- Job: floor and chassis of a wheeled welder; it carries everything, including a gas cylinder at the rear.
- Datum: centreline x, front edge y, floor's top face z.
- Castors: M10 stems at x ±128, y 42.
- Axle clamps: four M6 bolts at x ±150, y 696 and 748. Axle at y 722.
- Transformer, 28 kg: four M6 bolts at x 16 and 124, y 252 and 372.
- Partition: 4.2 mm tapping screws at x -47, y 200 and 380.
- End panels: 356 mm over their side flanges; 4.2 mm screws through each side at y 14 and 566, z 56.
- Earth stud, 5 mm: x 100, y 150.
- Wheel washers: inner faces 360.2 mm apart.
- Cylinder: 204 mm across, 400 N, centre at y 705; its foot must not slide off.
- Workshop floors, damp. 3,000 a year.

The transformer hangs between castors and axle, 680 mm apart. Its 275 N gives 275 × 270 × 410/680 = 45 N·m. A flat 2 mm sheet 360 mm wide would see 45,000/240 = 187 MPa, about where mild sheet yields. Sides bent up to 70 mm overall height turn it into a channel, and this lengthwise stress drops to about 8 MPa. Across, the floor is still flat sheet between its sides. The side farther from the transformer takes 275 × 108/356 = 83 N, 194 mm from the nearest bolts, which gives 16 N·m. Over the transformer's 250 mm long feet that is 16,200/167 = 97 MPa, still below the 140 MPa at which the softest DC01 yields. So the sides don't allow a thinner floor.

The sides also receive the end panels' screws, so no separate frame is needed. At 360 mm outside, the base just clears the wheel washers.

It is one piece of 2 mm DC01, laser cut, bent and powder coated, with the earth point and pilot holes masked. The floor runs on to 820 mm to make the cylinder's platform. A tongue 110 mm wide is bent up at its end as a 20 mm kerb, 15 mm behind the cylinder. The rear top corners of the sides are cut off at 25 mm.

The model, in CadQuery:

```python
"""Base. z is measured from the ground; the floor's top face, the brief's datum, is at z 112."""

import cadquery as cq

HALF = 180
DEPTH = 580
BASE_T = 2
BASE_Z, BASE_TOP, BASE_L = 110, 180, 820
FLOOR = BASE_Z + BASE_T
KERB_H = 20
KERB_HALF = 55
WALL_X = -36  # spool side of the partition
SEAM_X = WALL_X - 11
PILOT, CLEAR = 3.2, 4.5  # for 4.2 sheet metal screws
SEAM_Y = (14, DEPTH - 14)
BASE_SCREWS = [(y, 168) for y in SEAM_Y]
FLOOR_SCREWS = [(SEAM_X, 200), (SEAM_X, 380)]
EARTH_D = 5
BASE_EARTH = (100, 150)
AXLE_Y = 722
SADDLE_X = 150
SADDLE_BOLTS = (-26, 26)
CASTOR_X = 128
CASTOR_Y = 42
CORE_X = 70
CORE_Y = 312
STACK = 64
FOOT_BOLTS = (-60, 60)
FOOT_X = STACK / 2 + 22


def block(width, y0, y1, z0, z1):
    """Box centred on x, between the given y and z."""
    return cq.Workplane("XY", origin=(0, y0, z0)).box(width, y1 - y0, z1 - z0, centered=(True, False, False))


def floor_rods(d, spots):
    """Rounds along z through the floor, d across."""
    return cq.Workplane("XY", origin=(0, 0, BASE_Z)).pushPoints(spots).circle(d / 2).extrude(BASE_T)


# floor and side walls, bent with an inside radius of BASE_T
inside = block(2 * (HALF - BASE_T), 0, BASE_L, FLOOR, BASE_TOP).edges("|Y and <Z").fillet(BASE_T)
base = (
    block(2 * HALF, 0, BASE_L, BASE_Z, BASE_TOP)
    .edges("|Y and <Z").fillet(2 * BASE_T)
    .cut(inside)
    .edges("|X and >Y and >Z").chamfer(25)
)

# kerb at the far end of the floor
kerb_y = BASE_L + 2 * BASE_T
inside = (
    block(2 * KERB_HALF, BASE_L - 10, kerb_y - BASE_T, FLOOR, FLOOR + KERB_H)
    .edges("|X and >Y and <Z").fillet(BASE_T)
)
kerb = (
    block(2 * KERB_HALF, BASE_L - 10, kerb_y, BASE_Z, FLOOR + KERB_H)
    .edges("|X and >Y and <Z").fillet(2 * BASE_T)
    .cut(inside)
)
base = base.union(kerb)

# screws through the side walls
base = base.cut(cq.Workplane("YZ").pushPoints(BASE_SCREWS).circle(CLEAR / 2).extrude(HALF, both=True))

# holes in the floor
base = base.cut(floor_rods(PILOT, FLOOR_SCREWS)).cut(floor_rods(EARTH_D, [BASE_EARTH]))
for side in (-1, 1):
    base = (
        base.cut(floor_rods(10.5, [(side * CASTOR_X, CASTOR_Y)]))
        .cut(floor_rods(6.6, [(side * SADDLE_X, AXLE_Y + y) for y in SADDLE_BOLTS]))
        .cut(floor_rods(6.6, [(CORE_X + side * FOOT_X, CORE_Y + y) for y in FOOT_BOLTS]))
    )

result = base
```
